- Roof over a safety laser scanner that looks out through the nose of a driverless cart. It keeps knocks and drips off the scanner and closes the top of its niche.
- Measured from the vehicle's centreline and mid-body (y forward), heights from the ground.
- Scanner: 80 mm diameter, axis at y = 453, top at 206 mm.
- Niche: a U of 2 mm sheet, 98 mm wide outside, back face at y = 408, top edge at 209 mm.
- Nose: 2 mm sheet, inner radius 533 about y = −80. Its window is 89 mm wide and reaches up to 213.3 mm.
- The bumper's front is at y = 545. It must be able to yield 40 mm before anything hard is met.

The scanner stands half outside the nose, so the roof has to pass through the window and still seal the niche behind it. A single flat plate does both. It is laser-cut from 4 mm S235, tumbled because its rim is exposed, then welded in and powder coated with the body.

Inside the nose the plate is 98 mm wide, like the niche, and its front edge follows the 533 mm radius so that it can be welded to the nose. It starts at y = 406, which leaves 2 mm behind the niche's back as a ledge for the weld.

Outside it becomes an 88 mm disc on the scanner's axis. That overhangs the scanner by 4 mm all round and just passes the 89 mm window. The disc ends at y = 497, so the bumper can yield 48 mm. The underside is 3 mm above the scanner.

The model, in build123d:

```python
"""Scanner visor. Roofs the niche, and reaches out through the window to guard the scanner.
x and y are the vehicle's; z = 0 is the plate's underside, 209 above the ground."""

import math
from build123d import *

SKIN = 2
BRACKET = 4
NOSE = 455
NOSE_R = 535
NICHE_W = 98
NICHE_Y = 408
SCANNER_Y = 453
VISOR_D = 88
Z = Vector(0, 0, 1)


def boss(plane, spots, d, height, sides=0):
    """Round bosses on a plane, or prisms of d across flats."""
    with BuildSketch(plane) as bosses:
        with Locations(*spots):
            RegularPolygon(d / 2, sides, major_radius=False) if sides else Circle(d / 2)
    extrude(bosses.sketch, height)


def bowed(plane, half_width, start, r, t):
    """A flat that runs from y = start to the curve of the nose."""
    corner = NOSE - NOSE_R + math.sqrt(r ** 2 - half_width ** 2)
    with BuildSketch(plane) as outline:
        with BuildLine():
            Polyline((-half_width, corner), (-half_width, start), (half_width, start), (half_width, corner))
            RadiusArc((half_width, corner), (-half_width, corner), -r)
        make_face()
    extrude(outline.sketch, t, dir=Z)


with BuildPart() as visor:
    bowed(Plane.XY, NICHE_W / 2, NICHE_Y - SKIN, NOSE_R - SKIN, BRACKET)
    boss(Plane.XY, [(0, SCANNER_Y)], VISOR_D, BRACKET)

result = visor.part
```
